Please design the holder that keeps a delivery robot's battery down and central on the base plate. The pack must still slide out to the rear for service.

Datum: the plate's top face, on the robot's centreline, at the wheel axle. The pack is 110 wide, 88 high and weighs 4.6 kg. It reaches from 80 ahead of the datum to 185 behind. Separate angles stop its ends. A 3 mm foam pad, 90 × 100, goes between your part and the pack's top.

The plate is 6 mm steel, can be tapped, and is free to 80 either side from 88 ahead of the datum to 102 behind. Farther back it narrows to 57.5 either side. Round posts of 20 mm stand 79 either side, 44 behind the datum. From 20 above the plate, cables pass as close as 58 out. The deck overhead is 99 above the plate. Allow for shocks of 3 g. We build 3,000 a year.

The pack needs a tunnel, so I bend a hat section from 1.5 mm DC01 sheet, open at both ends. Laser cutting and four bends need no special tools. Inside it is 111 mm wide, 0.5 mm clear on each side of the pack. It is 90 mm high, so the 3 mm foam is squeezed into a 2 mm gap and stops rattle.

It runs from 50 ahead of the axle to 70 behind. The pack's middle, 52.5 behind, is thus under the roof. The outer walls stand at 57, clear of the cables.

The feet reach 76 either side and have four 4.5 mm holes for M4 screws into the plate. At 3 g the pack pulls with 4.6 × 9.81 × 3 = 135 N, little for four screws. A 22 mm round notch in each foot lets the post pass with 1 mm to spare. Zinc plating protects the steel.

CAD program (CadQuery, mm):

```python
"""Battery box."""

import cadquery as cq

BASE_POST_D = 20
BATTERY_HALF_W = 55
BATTERY_H = 88
BOX_T = 1.5
BOX_Y = (-50, 70)
CLEAR = {3: 3.4, 4: 4.5, 5: 5.5, 6: 6.6, 8: 9}  # ISO 273 medium

BASE_POSTS = [(-79, 44), (79, 44)]
BOX_SCREWS = [(x, y) for x in (-68, 68) for y in (BOX_Y[0] + 10, BOX_Y[1] - 10)]


def hat(foot, half, height, thickness, span):
    """A bent sheet hat along y, inside radius one thickness."""
    outer = half + thickness
    top = height + thickness
    body = (
        cq.Workplane("XZ", origin=(0, span[1], 0))
        .polyline(
            [
                (-foot, 0),
                (-half, 0),
                (-half, height),
                (half, height),
                (half, 0),
                (foot, 0),
                (foot, thickness),
                (outer, thickness),
                (outer, top),
                (-outer, top),
                (-outer, thickness),
                (-foot, thickness),
            ]
        )
        .close()
        .extrude(span[1] - span[0])
    )

    def bends(edge):
        return abs(edge.Center().x) < outer + thickness

    body = body.edges("|Y").filter(bends).edges("not (>Z or <Z)").fillet(thickness)
    return body.edges("|Y").filter(bends).edges(">Z or <Z").fillet(2 * thickness)


box = hat(76, BATTERY_HALF_W + 0.5, BATTERY_H + 2, BOX_T, BOX_Y)
for d, points in [(CLEAR[4], BOX_SCREWS), (BASE_POST_D + 2, BASE_POSTS)]:
    box = box.cut(cq.Workplane("XY").pushPoints(points).circle(d / 2).extrude(BOX_T))

result = box
```
